Half a turn of this shaft, driven by an air-powered rack, opens or shuts a vacuum gate valve. From its vacuum end, it holds a lever with an 11 mm square hole at 0 to 9 mm and an M4 cross screw at 3.5 mm, passes two O-rings of 14.4 mm fitted bore at 14 and 21.5 mm, runs in bearings 6202 at 29.5 to 40.5 mm and 6902 at 74.5 to 81.5 mm, meets a 20 mm wide rack (module 1.5, 20°, pitch line 12.75 mm off the axis) centred at 62.5 mm, and turns a cam with an 11 mm square socket and M5 end screw from 85.5 mm. A stall at 7 bar puts 2.18 kN on the teeth, 27.8 N·m in the shaft and 1 kN on the lever's roller, 15.5 mm beyond the end; that end sees 1e-8 mbar and 150 °C, and 300 are made yearly.

Seals and teeth need a hard surface, so the shaft is turned from 420 stainless, hardened and ground where it runs.

- **Pinion.** Its 17 teeth are cut on the shaft itself. A separate pinion would have only 3.4 mm between a 15 mm bore and the tooth roots, before any keyway.
- **Square ends.** They are 10.94 mm across and fix the angle of lever and cam. At the lever's hub, 1 kN × 24.5 mm bends the square with 112 MPa and the torque adds 102 MPa of shear, about 210 MPa combined. Hardened 420 bears that easily.
- **Seal path.** The square's corners are turned down to 14 mm, so they pass the 14.4 mm rings without cutting them. A 2 mm cone finds the lever's hole.
- **Bearings.** An 18 mm shoulder between them leaves 0.2 mm of end play.
- **Timing.** The M4 hole lies opposite a tooth, which ties the lever's position to the rack.

The model, in CadQuery:

```python
"""Pinion shaft. Its vacuum end lies at z = -27.5, and z points toward the cam."""

from math import acos, cos, degrees, pi, radians, sin, tan
import cadquery as cq

BODY_T = 48
PANEL_T = 4
ROOM_T = BODY_T - 2 * PANEL_T
LEVER_T = 7
LEVER_GAP = 2.5
LEVER_BOSS = (24, 9)
LEVER_Y = LEVER_GAP + LEVER_T - ROOM_T / 2
HOUSING_T = 70
HOUSING_Y = -38
AXIS_AT = HOUSING_T / 2
MODULE, TEETH, PRESSURE_ANGLE, BACKLASH = 1.5, 17, 20, 0.1
PITCH, PITCH_R = pi * MODULE, MODULE * TEETH / 2
RACK_W = 20
MAIN_BEARING, MAIN_AT = (15, 35, 11), 2  # 6202: 2.6 kN in a stall, 3.7 kN static rating
BEARING, BEARING_AT = (15, 28, 7), 47  # 6902
SHAFT_D, SHAFT_FROM, SHOULDER_AT = BEARING[0], HOUSING_Y - LEVER_Y, MAIN_AT + MAIN_BEARING[2]
SHOULDER_D, ROOT_R, SQUARE, SQUARE_D, LEAD_IN, END_PLAY = 18, 1, 11, 14, 2, 0.2
CAM_AT = 58
CAM_T = 6
CAM_TAP = (5, 10, 13)
LEVER_TAP = (4, 7.5, 8.8)
SEAT_FIT, RUN = 0.01, 0.06  # bearings are tight outside and a push fit inside; running play
CORE = {2: 1.6, 3: 2.5, 4: 3.3, 5: 4.2, 6: 5, 8: 6.8, 16: 14.5}  # tap drills


def polar(r, angle):
    return r * cos(radians(angle)), r * sin(radians(angle))


def disc(d, z0, z1):
    """Feature: a round boss between two levels."""
    return cq.Workplane("XY", origin=(0, 0, z0)).circle(d / 2).extrude(z1 - z0)


def tapped(part, plane, size, thread, drilled):
    """Feature: a blind tapped hole down from the given plane."""
    return part.copyWorkplane(cq.Workplane(plane)).cboreHole(CORE[size], size, thread, drilled)


def pinion_outline():
    base, root, tip = PITCH_R * cos(radians(PRESSURE_ANGLE)), PITCH_R - 1.25 * MODULE, PITCH_R + MODULE

    def involute(r):
        return tan(acos(base / r)) - acos(base / r)

    half = (PITCH / 2 - BACKLASH) / (2 * PITCH_R) + involute(PITCH_R)
    flank = [(r, degrees(half - involute(r))) for r in (base + (tip - base) * (i / 5) ** 1.5 for i in range(6))]
    foot, land, step = flank[0][1], flank[-1][1], 360 / TEETH
    s = cq.Workplane("XY", origin=(0, 0, AXIS_AT)).moveTo(*polar(root, -foot))
    for at in (i * step for i in range(TEETH)):
        s = (
            s.lineTo(*polar(base, at - foot))
            .spline([polar(r, at - a) for r, a in flank[1:]], includeCurrent=True)
            .threePointArc(polar(tip, at), polar(tip, at + land))
            .spline([polar(r, at + a) for r, a in flank[-2::-1]], includeCurrent=True)
            .lineTo(*polar(root, at + foot))
            .threePointArc(polar(root, at + step / 2), polar(root, at + step - foot))
        )
    return s.close()


neck, end = SHAFT_FROM + LEVER_BOSS[1], CAM_AT + CAM_T

square = (
    disc(SQUARE_D, SHAFT_FROM, end)
    .faces("<Z").edges().chamfer(LEAD_IN)  # the cone finds the lever's hole
    .intersect(
        cq.Workplane("XY", origin=(0, 0, SHAFT_FROM))
        .rect(SQUARE - RUN, SQUARE - RUN)
        .extrude(end - SHAFT_FROM)
    )
)
seats = (
    disc(SHAFT_D - SEAT_FIT, neck, CAM_AT)
    .faces("<Z or >Z").edges().chamfer(0.4)  # lead-ins for seals and bearings
)

p = (
    square.union(seats)
    .union(disc(SHOULDER_D, SHOULDER_AT, BEARING_AT - END_PLAY))
    .union(pinion_outline().extrude(RACK_W / 2, both=True))
)
p = (
    p.edges("%CIRCLE")
    .filter(lambda e: abs(e.radius() - SHOULDER_D / 2) < 1e-3
            and abs(abs(e.Center().z - AXIS_AT) - RACK_W / 2) < 1e-3)
    .fillet(ROOT_R)
)
p = tapped(p, cq.Plane(origin=(0, 0, end)), *CAM_TAP)
# opposite a tooth; its screw draws the lever tight on this flat
lever_flat = cq.Plane(
    origin=((RUN - SQUARE) / 2, 0, SHAFT_FROM + LEVER_T / 2), xDir=(0, 1, 0), normal=(-1, 0, 0)
)
p = tapped(p, lever_flat, *LEVER_TAP)

result = p
```
